This link of an indoor robot, 300 a year, joins the shoulder and elbow reducers. With the shoulder axis along y, z up the link and x rearward, it holds the shoulder reducer at z 0 (pilot 353, 24 M12 on 374, seat y 148) and the elbow's at z 1,075 (pilot 284, 24 M12 on 304, seat y 225), both entered from low y; a 40 mm wide rod-end ball on a stepped 52/40 pin at x 240, y 230, z 0 pulls 29 kN, a 22 mm cable bundle runs along the link, and neighbours fill y below 74 at the shoulder and 143 at the elbow (175 within 170 mm of its axis, and out to 270 mm where the lowered forearm's haunch passes the front flank; 182 out to 260 mm where the forearm's stop swings past). The drive peaks at 16.3 kNm; in a crash 68 mm buffers centred on y 112 strike 247 mm from the shoulder axis, at 132° and 73° from x toward z, with 310 kN, and others strike with 165 kN about 210 mm from the elbow axis, in front and below.

Two large bores, a hollow beam and several lugs in one stiff piece suit a cored sand casting in ductile iron, machined only at its seats and holes.

The beam is a closed box with walls of 14 to 16 mm. It narrows from 436 mm at the shoulder to 269 × 177 mm at z 546. There its section modulus is about 790 cm³, so the drive's 16.3 kNm gives some 21 MPa, and a crash's 77 kNm under 100: stiffness sets the section, not strength.

The beam lies beyond y 150, and beyond 185 where the forearm's haunch and stop swing past, and the elbow hub beyond 180, clear of the neighbours. The shoulder lugs span 195 to 284 mm radius, which covers the buffers' 213 to 281. The front flank itself takes one elbow buffer, and a lug below the elbow bore takes the other.

A fork at x 240 holds the ball from both sides, so its pin is not overhung. Two 76 mm wide windows in the far wall let the cables in and out, and also carry the core. Most faces have 4 mm of stock, the ball's seat 3 and the pin's face 2, and the outside has 1.5° of draft.

The front flank slopes 8° at z 990, where the M16 lifting thread lies, so on the raw flank the 35 mm collar of a lifting eye would gape by 5 mm and the eye could bend under load. The thread therefore starts from a cast pad, faced square at x −188 and 40 mm across. The elbow buffer strikes the flank lower down, below z 950.

CAD program (CadQuery, mm):

```python
"""Lower arm."""

import math
import cadquery as cq


def near(y, x=0, z=0):
    return cq.Location(cq.Plane((x, y, z), (1, 0, 0), (0, -1, 0)))


def far(y, x=0, z=0):
    return cq.Location(cq.Plane((x, y, z), (1, 0, 0), (0, 1, 0)))


def front(x, y=0, z=0):
    return cq.Location(cq.Plane((x, y, z), (0, 1, 0), (-1, 0, 0)))


def rear(x, y=0, z=0):
    return cq.Location(cq.Plane((x, y, z), (0, 1, 0), (1, 0, 0)))


def turned(plane, angle):
    return plane * cq.Location((0, 0, 0), (0, 0, 1), angle)


def shifted(plane, x=0, y=0, z=0):
    return plane * cq.Location((x, y, z))


def polar(radius, angle):
    return radius * math.cos(math.radians(angle)), radius * math.sin(math.radians(angle))


def oblong(x0, x1, y0, y1, radius=0):
    return [(x0, y0, radius), (x1, y0, radius), (x1, y1, radius), (x0, y1, radius)]


def centred(length, width, radius=0):
    return oblong(-length / 2, length / 2, -width / 2, width / 2, radius)


ARM_LENGTH = 1075
STOCK, DRAFT = 4, 1.5  # machining stock and draft of the sand castings
RIM = -(STOCK + 1)  # the chamfer that is cast round a machined face; 1 of it outlasts the cut and breaks the edge
CENTRE = [(0, 0)]
PITCH = {8: 1.25, 12: 1.75, 16: 2}
GREASE_THREAD, GREASE_PITCH = 8, 1  # M8x1, for plugs DIN 908 and DIN 906
CLAMP_SCREWS = 66  # DIN 3015
SHOULDER_REDUCER = dict(body=353, flange=395, flange_end=85, case_bolts=(374, 24, 12))  # bolts: circle, count, size
ELBOW_REDUCER = dict(body=284, flange=325, flange_end=58, case_bolts=(304, 24, 12))
CASE_PILOT = 14  # the long cases of both reducers are relieved behind it
MOTOR_WALL = 50  # from a large motor's flange to its reducer

SHOULDER_MOTOR_Y = 13
SHOULDER_Y = SHOULDER_MOTOR_Y + MOTOR_WALL
BALANCER_Y = 230
LUG_FACES = (132, 73)
ARM_PARTING, ARM_WALL, ARM_FULLNESS = 220, 14, (3.5, 12)
ARM_ROWS = [(-218, -218, 218, 150, 295), (10, -218, 218, 150, 295), (70, -219, 198, 150, 300), (135, -220, 160, 150, 315), (210, -220, 117, 152, 335),
            (310, -220, 83, 156, 348), (416, -221, 58, 161, 348), (546, -221, 48, 167, 344), (700, -216, 60, 178, 338), (880, -200, 93, 188, 335),
            (970, -187, 137, 189, 335), (1065, -173, 172, 190, 335), (1247, -172, 172, 190, 335)]
ARM_ROOM = [(130, -220, 90, 150, 313), *ARM_ROWS[4:10], (975, -186, 75, 189, 335)]  # the arm is hollow from hub to hub
LOWER_HUB, LOWER_HUB_Y, LOWER_POCKET_Y = 414, 78, 258
UPPER_HUB, UPPER_HUB_Y, UPPER_POCKET_Y = 334, 180, 309
ELBOW_MOTOR_Y = 117
ELBOW_Y = ELBOW_MOTOR_Y + MOTOR_WALL
ARM_HUBS = [(SHOULDER_REDUCER, SHOULDER_Y, LOWER_HUB, LOWER_HUB_Y, LOWER_POCKET_Y, 0), (ELBOW_REDUCER, ELBOW_Y, UPPER_HUB, UPPER_HUB_Y, UPPER_POCKET_Y, ARM_LENGTH)]
ARM_LUGS = [[(*polar(195, LUG_FACES[0]), 8), (*polar(195, 111), 8), (*polar(240, 113), 7), (*polar(240, 121), 6), (*polar(284, 125), 12), (*polar(284, LUG_FACES[0]), 7)],
            [(*polar(195, LUG_FACES[1]), 8), (*polar(284, LUG_FACES[1]), 7), (*polar(284, 90), 12), (*polar(195, 93), 8)]]
ARM_LUG_Y = 79
UPPER_LUG_FACE, UPPER_LUG_Y = 270, 146  # it stops the forearm's swing back, and passes 3 clear of the forearm's housing, which ends at y 143
UPPER_LUG = [(*polar(radius, UPPER_LUG_FACE - angle), corner) for radius, angle, corner in ((173, 0, 5), (175, 15, 80), (173, 30, 5), (232, 30, 14), (250, 0, 5))]
CRANK_PIN, ROD_PIN, ROD_PIN_HEAD, BALL_COLLAR, BALL_WIDTH = (240, 0), 40, 52, 46, 40
FORK, FORK_GAP, FORK_HALF, FORK_ROOT = [(150, -82, 20), (285, -40, 40), (285, 40, 40), (150, 82, 20)], 48, 50, 185
CRANK_PLANE, PIN_SHOULDER, PIN_FLOOR, PIN_BOSS_Y = far(BALANCER_Y + FORK_HALF - 2, *CRANK_PIN), FORK_HALF - 2 - BALL_WIDTH / 2, 94, 160
BALL_SEAT = PIN_SHOULDER + BALL_WIDTH
COLLAR_RELIEF = [(FORK_ROOT - 2, -62, 8), (162, -165), (250, -165), (250, -62)]
ARM_WINDOWS = [((-40, 225), 250, 101, 292), ((-70, 770), 200, 85, 280)]  # middle, length, direction and floor of the cable windows
ARM_WINDOW_WIDTH = 76
ARM_CLAMP_PLANES = [turned(far(300, 0, 20), -11), turned(far(340, -42, 965), 8)]
CORE_PLUG_PLANE = near(176, -90, 820)
EYE_PLANE = front(-188, ARM_PARTING, 990)  # the flank slopes 8 degrees here, so the lifting eye's collar sits on a faced pad
ARM_PORTS = [(far(290), [(-90, -70), (70, -90)], 36, 18), (far(330, 0, ARM_LENGTH), [(-60, -40), (60, -40)], 28, 8), (CORE_PLUG_PLANE, CENTRE, 28, 5)]  # plane, points, depth, room over the face


def outline(corners, plane="XY"):
    """A closed outline through corners (x, y, radius)."""
    path, last = cq.Workplane(plane), None
    for k, corner in enumerate(corners):
        here = cq.Vector(*corner[:2])
        size = corner[2] if len(corner) > 2 else 0
        start = end = here
        if size:
            back, on = ((cq.Vector(*corners[(k + step) % len(corners)][:2]) - here).normalized() for step in (-1, 1))
            half = back.getAngle(on) / 2
            start, end = here + back * (size / math.tan(half)), here + on * (size / math.tan(half))
            middle = here + (back + on).normalized() * (size / math.sin(half) - size)
        if last is None:
            path = path.moveTo(start.x, start.y)
        elif (start - last).Length > 1e-6:
            path = path.lineTo(start.x, start.y)
        if size:
            path = path.threePointArc((middle.x, middle.y), (end.x, end.y))
        last = end
    return path.close()


def spun(on, corners):
    """A body of revolution about the normal of a plane, from corners (r, z)."""
    return outline(corners, "XZ").revolve(360, (0, 0, 0), (0, 1, 0)).val().moved(on)


def pad(on, sketch, height, edge):
    """A drafted boss or pocket that rises from a plane, with its far edge rounded, or chamfered if the size is negative."""
    rim = sketch.extrude(height, taper=DRAFT).faces(">Z").edges()
    solid = rim.fillet(edge) if edge > 0 else rim.chamfer(-edge)
    return solid.val().moved(on)


def boss(on, diameter, height, edge=0):
    """A round pad."""
    return spun(on, [(0, 0), (diameter / 2, 0), (diameter / 2 - height * math.tan(math.radians(DRAFT)), height, edge), (0, height)])


def slab(on, sketch, height, edge=0):
    """A wall, rib or room that is formed by a core, and so needs no draft."""
    solid = sketch.extrude(height)
    if edge:
        solid = solid.faces("|Z").edges().fillet(edge)
    return solid.val().moved(on)


def seat(on, d, depth=0, lead=0, over=5):
    """The cutter of a round face or bore; with a lead-in it is a fit, H7."""
    r = d / 2
    return spun(on, [(0, -depth), (r, -depth), (r, -lead), (r + lead, 0), (r + lead, over), (0, over)])


def holes(on, points, d, depth, thread=0, pitch=0, point=140):
    """The cutters of drilled or tapped holes."""
    r = d / 2
    core = r - pitch / 2
    wall = [(core, -depth), (core, -thread), (r, -thread)] if thread else [(r, -depth)]
    tip = core * math.tan(math.radians(90 - point / 2))
    hole = spun(cq.Location(), [(0, -depth - tip), *wall, (r, 1), (0, 1)])
    return [hole.moved(shifted(on, *p)) for p in points]


def tapped(on, points, size, thread):
    return holes(on, points, size, thread + math.ceil(3 * PITCH[size]), thread, PITCH[size])


def tapped_ring(on, bolts, thread):
    circle, count, size = bolts
    return tapped(on, [polar(circle / 2, (k + 0.5) * 360 / count) for k in range(count)], size, thread)


def eye_thread(on, size):
    """For a lifting eye DIN 580, which comes out before the arm runs"""
    return tapped(on, CENTRE, size, 1.5 * size + 3)


def clamp_threads(on, thread=16):
    return tapped(on, [(-CLAMP_SCREWS / 2, 0), (CLAMP_SCREWS / 2, 0)], 8, thread)


def zero_mark(on):
    """The two of a joint stand side by side at its zero. They tell the motor's turn, which moves them 3 apart or more, and its encoder tells the rest"""
    return holes(on, CENTRE, 3, 1.5)


def arm_hub_faces(reducer, carrier_y, hub, hub_y, z):
    seat_y = carrier_y + reducer["flange_end"]
    return [
        seat(near(hub_y, 0, z), hub + 6),  # hub rim
        seat(near(hub_y, 0, z), reducer["flange"] + 2, seat_y - hub_y - STOCK - 1, over=0),  # room for the flange
        seat(near(seat_y, 0, z), reducer["flange"] + 2),  # flange seat
        seat(near(seat_y, 0, z), reducer["body"], CASE_PILOT + 2, 1, 0),  # case pilot
    ]


def section(x, y0, y1, z0, z1, n, mid, slope, count=28):
    """The outline across X at x: y0 to y1 wide at height mid, z0 to z1 high, as full as n (above, below), with draft."""
    y, half, edges = (y0 + y1) / 2, (y1 - y0) / 2, []
    for high, power in zip((z1 - mid, z0 - mid), n):
        lean = min(slope * abs(high), 0.6 * half)
        turns = [k * math.pi / 400 for k in range(401)]
        rise = [abs(math.sin(t)) ** (2 / power) if 0 < k < 400 else 0 for k, t in enumerate(turns)]
        fine = [cq.Vector(x, y + (half - lean * r) * math.copysign(abs(math.cos(t)) ** (2 / power), math.cos(t)), mid + high * r) for t, r in zip(turns, rise)]
        run = [0]
        for a, b in zip(fine, fine[1:]):
            run.append(run[-1] + (b - a).Length)
        poles, i = [fine[0]], 0
        for k in (1 / 3, *range(1, count), count - 1 / 3):
            s = run[-1] * k / count
            while run[i + 1] <= s:
                i += 1
            poles.append(fine[i] + (fine[i + 1] - fine[i]) * ((s - run[i]) / (run[i + 1] - run[i])))
        poles.append(fine[-1])
        # the points at the knots of the cubic B-spline that has these poles
        points = [poles[0]]
        for k in range(1, count):
            before, after = (1 / 4 if k == 1 else 1 / 6), (1 / 4 if k == count - 1 else 1 / 6)
            points.append(poles[k] * before + poles[k + 1] * (1 - before - after) + poles[k + 2] * after)
        points.append(poles[-1])
        tangents = [(poles[1] - poles[0]) * 3, (poles[-1] - poles[-2]) * 3]
        edges.append(cq.Edge.makeSpline(points, tangents=tangents, parameters=[float(k) for k in range(count + 1)], scale=False))
    return cq.Wire.assembleEdges(edges)


def barrel(row, depth):
    """Rows that close an end as a barrel about z."""
    x, y0, y1, z0, z1, above, below, mid = row
    y, rows = (y0 + y1) / 2, []
    for f in (0.12, 0.2, 0.3, 0.4, 0.5, 0.6, 0.7, 0.8, 0.87, 0.93, 0.97, 0.99, 1):
        fz = 1 - (1 - f) ** 4 * 1.3
        rows.append((x + depth * (1 - math.sqrt(1 - f * f)), y + (y0 - y) * f, y + (y1 - y) * f, mid + (z0 - mid) * fz, mid + (z1 - mid) * fz, above, below, mid))
    return rows


def even(rows, count):
    """Rows at even steps, on curves that pass through the given ones and never overshoot them."""
    steps = [math.hypot(b[0] - a[0], max(abs(v - u) for u, v in zip(a[1:5], b[1:5]))) for a, b in zip(rows, rows[1:])]
    rates = [[(v - u) / h for u, v in zip(a, b)] for a, b, h in zip(rows, rows[1:], steps)]
    slopes = [rates[0], *([2 * p * q / (p + q) if p * q > 0 else 0 for p, q in zip(a, b)] for a, b in zip(rates, rates[1:])), rates[-1]]
    out = []
    for i in range(count):
        s, k = i * sum(steps) / (count - 1), 0
        while k < len(steps) - 1 and s > steps[k]:
            s, k = s - steps[k], k + 1
        t, h = s / steps[k], steps[k]
        out.append([(1 + 2 * t) * (1 - t) ** 2 * a + t * (1 - t) ** 2 * h * p + t * t * (3 - 2 * t) * b + t * t * (t - 1) * h * q for a, b, p, q in zip(rows[k], rows[k + 1], slopes[k], slopes[k + 1])])
    return out


def sections(at, rows, count):
    """Sections for a loft along the X of a plane, through rows (x, y0, y1, z0, z1, fullness above, fullness below, parting)."""
    rows = even(rows, count)
    pairs = [(rows[max(k - 1, 0)], rows[min(k + 1, count - 1)]) for k in range(count)]
    steep = [min(math.hypot(1, max(abs(b[1] - a[1]), abs(b[2] - a[2])) / (b[0] - a[0])), 4) for a, b in pairs]
    return [section(*r[:5], r[5:7], r[7], math.tan(math.radians(DRAFT)) * s).moved(at) for r, s in zip(rows, steep)]


ARM_LOFT_PLANE = cq.Location(cq.Plane((0, 0, 0), (0, 0, 1), (0, 1, 0)))


def lower_arm_skin():
    rows = [(*row, *ARM_FULLNESS, ARM_PARTING) for row in ARM_ROWS]
    rows = barrel(rows[0], rows[0][2]) + rows[1:-1] + barrel(rows[-1], -rows[-1][2])[::-1]
    skin = cq.Solid.makeLoft(sections(ARM_LOFT_PLANE, rows, 44))
    bosses = [boss(near(ARM_PARTING - 4, 0, z), hub + 5, ARM_PARTING - 4 - hub_y + STOCK) for _, _, hub, hub_y, _, z in ARM_HUBS]
    bosses += [pad(near(180), outline(lug), 180 - ARM_LUG_Y, 4) for lug in ARM_LUGS]
    bosses += [pad(near(ARM_PARTING - 6, 0, ARM_LENGTH), outline(UPPER_LUG), ARM_PARTING - 6 - UPPER_LUG_Y, 2)]
    bosses += [slab(near(BALANCER_Y + FORK_HALF), outline(FORK), 2 * FORK_HALF, 5), boss(near(PIN_BOSS_Y + 25, *CRANK_PIN), 64, 25, 6)]
    bosses += [pad(shifted(on, z=-33), outline(centred(96, 40, 8)), 33 + STOCK, RIM) for on in ARM_CLAMP_PLANES]
    bosses += [boss(shifted(CORE_PLUG_PLANE, z=-14), 44, 15, 3), boss(shifted(EYE_PLANE, z=-20), 41, 20 + STOCK, 3)]
    pockets = []
    for reducer, carrier_y, _, hub_y, pocket_y, z in ARM_HUBS:
        mouth, seat_y = hub_y - STOCK - 1, carrier_y + reducer["flange_end"] - STOCK
        pockets += [boss(far(mouth, 0, z), reducer["flange"] - 4, seat_y - mouth), boss(far(seat_y - 1, 0, z), reducer["body"] - 8, pocket_y - seat_y + 1, 14)]
    return skin.fuse(*bosses).clean().cut(*pockets).clean()


def lower_arm_rooms():
    rows = [(x, y0 + ARM_WALL + 2, y1 - ARM_WALL - 2, z0 + ARM_WALL, z1 - ARM_WALL, ARM_FULLNESS[0], 6, ARM_PARTING + 10) for x, y0, y1, z0, z1 in ARM_ROOM]
    rooms = cq.Solid.makeLoft(sections(ARM_LOFT_PLANE, rows, 12))
    hubs = []
    for reducer, carrier_y, hub, _, _, z in ARM_HUBS:
        wide, narrow, step = hub / 2 + 4, reducer["body"] / 2 + ARM_WALL, carrier_y + reducer["flange_end"] + 34
        hubs.append(spun(far(0, 0, z), [(0, 0), (wide, 0), (wide, step), (narrow, step + 16), (narrow, 400), (0, 400)]))
    openings = [pad(near(360, x, z), cq.Workplane().slot2D(length, ARM_WINDOW_WIDTH, angle), 360 - floor, 14) for (x, z), length, angle, floor in ARM_WINDOWS]
    openings.append(slab(near(BALANCER_Y + FORK_GAP / 2), outline(oblong(FORK_ROOT, 330, -160, 130, 10)), FORK_GAP))
    openings.append(slab(near(BALANCER_Y + 36), outline(COLLAR_RELIEF), 72))
    ball_seat = slab(near(BALANCER_Y - BALL_WIDTH / 2 + 3, *CRANK_PIN), cq.Workplane().circle((BALL_COLLAR + 4) / 2), 10)  # the ball's seat
    return rooms.cut(*hubs).clean().fuse(*openings).clean().cut(ball_seat).clean()


arm_faces = [
    *(seat(shifted(on, *p), 18, over=over) for on, points, _, over in ARM_PORTS for p in points),
    *(face for reducer, carrier_y, hub, hub_y, _, z in ARM_HUBS for face in arm_hub_faces(reducer, carrier_y, hub, hub_y, z)),
    seat(CRANK_PLANE, 76, over=3),  # pin face
    seat(CRANK_PLANE, ROD_PIN_HEAD, BALL_SEAT, lead=1, over=0),  # pin head bore
    seat(shifted(CRANK_PLANE, z=-BALL_SEAT), ROD_PIN, PIN_FLOOR - BALL_SEAT, lead=0.5, over=0),  # pin bore
    seat(EYE_PLANE, 46),
    *(slab(on, outline(centred(104, 48, 10)), 5) for on in ARM_CLAMP_PLANES),
]
arm_holes = [
    *(hole for on, points, depth, _ in ARM_PORTS for hole in holes(on, points, GREASE_THREAD, depth, 12, GREASE_PITCH)),
    *(hole for reducer, carrier_y, _, _, _, z in ARM_HUBS for hole in tapped_ring(near(carrier_y + reducer["flange_end"], 0, z), reducer["case_bolts"], 24)),
    *tapped(shifted(CRANK_PLANE, z=-PIN_FLOOR), CENTRE, 12, 28),  # pin thread
    *eye_thread(EYE_PLANE, 16),
    *(hole for on in ARM_CLAMP_PLANES for hole in clamp_threads(on)),
    *zero_mark(front(1 - LOWER_HUB / 2, LOWER_HUB_Y + 8)),
    *zero_mark(rear(UPPER_HUB / 2 + 1.5, UPPER_HUB_Y + 4, ARM_LENGTH)),
]

arm = lower_arm_skin().cut(lower_arm_rooms()).clean()
arm = arm.cut(*arm_faces).clean()
arm = arm.cut(*arm_holes).clean()

result = cq.Workplane(obj=arm)
```
